The sloping bonnet of a self-build toy car rests on two upright supports, which stand on the nose plate. This is one of them.

- Nose plate: level, 2.5 mm thick, with a slot 8 mm long (fore and aft) and 2.5 mm wide. It reaches 10.5 mm ahead of the slot's centre and 11.5 mm behind.
- Bonnet: 2.5 mm thick, falling towards the nose at 39 degrees. It has a slot 6.5 mm long down the slope and 3.2 mm wide. The slot's centre, on the bonnet's upper face, is 3.3 mm ahead of the plate slot's centre and 10.9 mm above the plate.
- The bonnet must not lift or slide, and must come off with a small screwdriver.
- A leaning hand puts 20 N on each support.
- No glue.
- 100,000 a year, two per car.

I make this from 2.5 mm plywood, laser cut, standing on edge with an 8 mm tab pressed down into the nose plate. Barbs make the tab 8.3 mm across. The body is 12.5 mm long, and its top is cut at 39 degrees to lie under the bonnet. Beside the tab, 4.5 mm of that length rests on the plate, so a load of 20 N gives only 1.8 MPa.

A lug 6.2 mm long rises into the bonnet's slot and stops the bonnet from sliding. It ends 0.3 mm below the upper face, so a screw head presses on the bonnet and not on the lug. The head is 5.4 mm wide over a slot of 3.2 mm, so the bonnet cannot lift.

A laser cannot drill into the edge of a sheet, so the screw hole is a slit, 1.6 mm wide and square to the slope. A 2.3 mm tapping screw cuts 0.35 mm into each side of it. The slit runs 0.8 mm past the tip of the 8 mm screw, so the screw never bottoms.

CAD program (CadQuery, mm):

```python
"""Bonnet support, drawn flat from the car's origin: x runs aft and y runs up.

The centre of the nose plate's slot is at x = SUPPORT_TAB_Y (-59), and the plate's upper face at y = FLOOR_TOP (19.5).
"""

import math

import cadquery as cq

PLY, LONG_TAB = 2.5, 8  # slots are as wide as the sheet, so PLY is set to each batch
GRIP, GAP = 0.3, 0.3  # tight and clear fits in the wood, which the laser cuts within 0.1
NOSE_Y = -68
FLOOR_Z = 17
FLOOR_TOP, FLOOR_MID = FLOOR_Z + PLY, FLOOR_Z + PLY / 2
SUPPORT_TAB_Y = -59
BONNET_Y, BONNET_Z, BONNET_ANGLE, BONNET_L = -53, 38, 39, 22
SCREW_DOWN = 12
LUG = 6.2
SCREW_L = 8
PILOT = 1.6


def between(plane, x0, x1, y0, y1):
    """A rectangular piece of the sheet given by its edges."""
    return (
        plane.moveTo((x0 + x1) / 2, (y0 + y1) / 2)
        .rect(abs(x1 - x0), abs(y1 - y0))
        .extrude(PLY)
    )


def tab_down(x, y, tab):
    """A tab that points to -y. It tapers to lead in, and a round barb on each edge crushes in the slot."""
    plane = cq.Workplane("XY", origin=(x, y, 0))
    tip = tab / 2 - PLY / math.tan(math.radians(76))
    body = (
        plane.polyline([(-tab / 2, PLY / 2), (-tip, -PLY / 2), (tip, -PLY / 2), (tab / 2, PLY / 2)])
        .close()
        .extrude(PLY)
    )
    barbs = plane.rarray(tab + GRIP - 2, 1, 2, 1).circle(1).extrude(PLY)
    return body.union(barbs)


bonnet = (
    cq.Workplane("XY", origin=(BONNET_Y, BONNET_Z, 0))
    .transformed(rotate=(0, 0, BONNET_ANGLE))
    .center(-SCREW_DOWN, 0)
)

support = (
    between(cq.Workplane("XY"), NOSE_Y + 3.5, BONNET_Y + 1, FLOOR_TOP, BONNET_Z)
    .cut(between(bonnet, -BONNET_L, BONNET_L, -PLY, BONNET_L))
    .union(between(bonnet, -LUG / 2, LUG / 2, -PLY, -GAP))
    .cut(between(bonnet, -PILOT / 2, PILOT / 2, -SCREW_L - 0.8, 0))
    .union(tab_down(SUPPORT_TAB_Y, FLOOR_MID, LONG_TAB))
)

result = support
```
